This sliding jaw links a gripper's lever to its finger. It runs 3.3 mm in an anodised T-slot, 12.7 mm wide and 3.2 mm high, with an 8.8 mm neck, then through an 8.4 mm wide slot in a cover, whose inner end is closed and lies 3.4 mm out when the jaws are shut. Stations count from its inner end and heights from its sole. The lever's round tip, 3 mm in diameter and 4 mm thick, drives it 12 mm out, reaching 3.9 mm high. The finger's back stands 10 mm out; its heel rests 7.6 mm high, clear of the nose at 7.3 mm, and #4-40 threads lie 2.6 and 7.6 mm above the heel. The finger pushes outward with 107 N at a height of 18.4 mm. Grease is renewed only every million cycles or more. Two per gripper make 1,000 a year.

The load acts high above the guide and tips the jaw, so the foot is long, 17.4 mm, with flanges under the slot's lips. It is 12.64 × 3.14 mm, 0.06 mm under the slot each way.

The jaw is milled from 16MnCr5, case hardened below the tang and ground where it slides. Ramps of 30° at the ends of sole and flanges keep sharp edges off the anodising, and two grooves across the sole hold grease.

The lever's tip works in a blind pocket, 3.05 mm wide and 4.2 mm deep. At 6.1 mm across, it leaves both flanges unbroken.

A shoulder locates the finger's heel, and a tang 5.3 mm thick stands behind it, so the grip presses the finger onto steel. At the lower screw hole the tang alone would see 107 × 8.2 / (4.35 × 5.3²/6) = 43 MPa.

The model, in FreeCAD:

```python
"""Jaw. X runs outward from its inner end, Y up from its sole, and Z across it from the middle."""

import math
import FreeCAD as App
import Part
from FreeCAD import Vector

EDGE = 0.2  # tolerance for finding edges
CLEARANCE_4 = 3.25  # hole for a #4 screw
STROKE = 4.3
PIVOT_X, PIVOT_Y = 14.1, 9.1
GUIDE_H = 3.2
GUIDE_W = 12.7
ARM_IN, ARM_OUT = 10.9, 8.4  # the lever's driven arm and its arm to the jaw, square to each other
TIP_R = 1.5
TIP_SLOT_W = 2 * TIP_R + 0.05  # the pocket's width, for the lever's tip
SWING = math.degrees(math.asin(STROKE / 2 / ARM_IN))  # each way from mid-stroke
JAW_TIP = Vector(PIVOT_X, PIVOT_Y, 0) + App.Rotation(Vector(0, 0, 1), SWING).multVec(Vector(0, ARM_OUT, 0))
JAW_X, JAW_L = 0.4, 17.4
GUIDE_PLAY = 0.06  # the slot's anodising takes 0.025 of it
FOOT_W, FOOT_H = GUIDE_W - GUIDE_PLAY, GUIDE_H - GUIDE_PLAY
JAW_W, NECK_X = 7.6, 3.8
TANG_X, TANG_T, SHOULDER_Y, JAW_H = 10, 5.3, 7.6, 17.9
JAW_ROOT_R, JAW_CORNER_R = 0.5, 0.5
POCKET_X = JAW_TIP.x - JAW_X  # takes the lever's tip, and leaves both flanges unbroken
POCKET_W, POCKET_DEPTH, POCKET_LEAD = 6.1, 4.2, 0.7
POCKET_R, POCKET_ROOT_R = 1.05, 1
RAMP_L, RAMP_ANGLE = 0.5, 30  # at both ends of sole and flanges, so that no sharp edge runs on the guide
GREASE_GROOVES, GREASE_GROOVE_W = (5, 8), 1.2  # across the sole
FINGER_SCREW_Y, FINGER_SCREW_PITCH = 2.6, 5  # above the shoulder
FINGER_SCREWS = (FINGER_SCREW_Y, FINGER_SCREW_Y + FINGER_SCREW_PITCH)


def rounded_block(x, length, width, height, radius):
    """A block that stands on the sole's plane from x outward, with its upright edges rounded."""
    block = Part.makeBox(length, height, width, Vector(x, 0, -width / 2))
    return block.makeFillet(radius, [e for e in block.Edges if e.BoundBox.YLength > EDGE])


def outline(shape, x, length, width, y):
    """The edges at height y that lie within a rectangle from x outward."""
    return [
        e
        for e in shape.Edges
        if abs(e.CenterOfMass.y - y) < EDGE
        and x - EDGE < e.CenterOfMass.x < x + length + EDGE
        and abs(e.CenterOfMass.z) < width / 2 + EDGE
    ]


def shallow_vee(x, y, half):
    """The rhombic bar that cuts a ramp or a grease groove."""
    depth = half * math.tan(math.radians(RAMP_ANGLE))
    corners = [(half, 0), (0, depth), (-half, 0), (0, -depth), (half, 0)]
    section = Part.Face(Part.makePolygon([Vector(x + dx, y + dy, -FOOT_W) for dx, dy in corners]))
    return section.extrude(Vector(0, 0, 2 * FOOT_W))


foot = rounded_block(0, JAW_L, FOOT_W, FOOT_H, JAW_CORNER_R)
neck_l = TANG_X + TANG_T - NECK_X
neck = rounded_block(NECK_X, neck_l, JAW_W, JAW_H, JAW_CORNER_R)
jaw = foot.fuse(neck).removeSplitter()
jaw = jaw.makeFillet(JAW_ROOT_R, outline(jaw, NECK_X, neck_l, JAW_W, FOOT_H))

# the step that leaves tang and shoulder
step = Part.makeBox(JAW_L, JAW_H, 2 * FOOT_W, Vector(TANG_X - JAW_L, SHOULDER_Y, -FOOT_W))
root = Vector(TANG_X, SHOULDER_Y, 0)
step = step.makeFillet(JAW_ROOT_R, [e for e in step.Edges if e.CenterOfMass.distanceToPoint(root) < EDGE])
ramps = [shallow_vee(x, y, RAMP_L) for x in (0, JAW_L) for y in (0, FOOT_H)]
grooves = [shallow_vee(x, 0, GREASE_GROOVE_W / 2) for x in GREASE_GROOVES]
for tool in [step] + ramps + grooves:
    jaw = jaw.cut(tool)
jaw = jaw.removeSplitter()

# pocket
pocket_start = POCKET_X - TIP_SLOT_W / 2
jaw = jaw.cut(rounded_block(pocket_start, TIP_SLOT_W, POCKET_W, POCKET_DEPTH, POCKET_R))
jaw = jaw.makeFillet(POCKET_ROOT_R, outline(jaw, pocket_start, TIP_SLOT_W, POCKET_W, POCKET_DEPTH))
jaw = jaw.makeChamfer(POCKET_LEAD, outline(jaw, pocket_start, TIP_SLOT_W, POCKET_W, 0))

for y in FINGER_SCREWS:
    jaw = jaw.cut(Part.makeCylinder(CLEARANCE_4 / 2, TANG_T, Vector(TANG_X, SHOULDER_Y + y, 0), Vector(1, 0, 0)))

result = jaw
Part.show(result)
```
